A spraying drone carries its satellite antenna and compass on an upright above the hatch, away from wiring that carries 200 A. The antenna's underside must be at least 95 mm above the hatch.

The upright is bonded into a socket of 6.2 mm bore, 12 mm deep, whose floor is 3 mm above the hatch. On top it is bonded into a seat with the same bore, 10 mm deep, and a 2 mm plate under the antenna. Each socket has an M3 set screw from the rear, 5 mm from its floor, and the compass must look straight ahead. Antenna and seat weigh 40 g, centred 7 mm above the upright's end. The rotors shake the body at 46 to 56 Hz and 92 to 111 Hz. It works in rain and spray; 80 are needed a year.

The sockets set the outside at 6 mm; length and wall are left to choose, and vibration decides them. I take drawn aluminium tube with a 1 mm wall, which is not magnetic, sawn to 104 mm. The antenna then stands 3 + 104 + 2 = 109 mm above the hatch.

The adhesive fills the 0.2 mm of play, which the set screws do not take up, so the tube counts as clamped at the lower socket's mouth. From there to the 40 g is 99 mm. With I = 51 mm⁴, stiffness is 3EI/L³ = 10.9 N/mm, which gives 83 Hz on a rigid foot. The hatch will lower that somewhat, but there is room above 56 Hz. A 135 mm mast would ring at about 55 Hz, among the rotors' own turns.

One 3.1 mm hole lies 5 mm from each end, through the rear wall only. Both are drilled in one jig, so the set screws' tips line up the two fittings and the compass cannot be fitted askew. The tube is anodised against spray.

The model, in CadQuery:

```python
"""Mast. Its lower end lies on z = 0, 3 mm above the hatch; the rear is toward -y."""

import cadquery as cq

MAST_D, MAST_WALL, MAST_L = 6, 1, 104
MAST_PIN = 5
MAST_PIN_HOLE = 3.1

MAST_HOLES = [(0, z) for z in (MAST_PIN, MAST_L - MAST_PIN)]

tube = (
    cq.Workplane("XY")
    .circle(MAST_D / 2)
    .circle(MAST_D / 2 - MAST_WALL)
    .extrude(MAST_L)
)
pins = (
    cq.Workplane("XZ")
    .pushPoints(MAST_HOLES)
    .circle(MAST_PIN_HOLE / 2)
    .extrude(MAST_D)
)

result = tube.cut(pins)
```
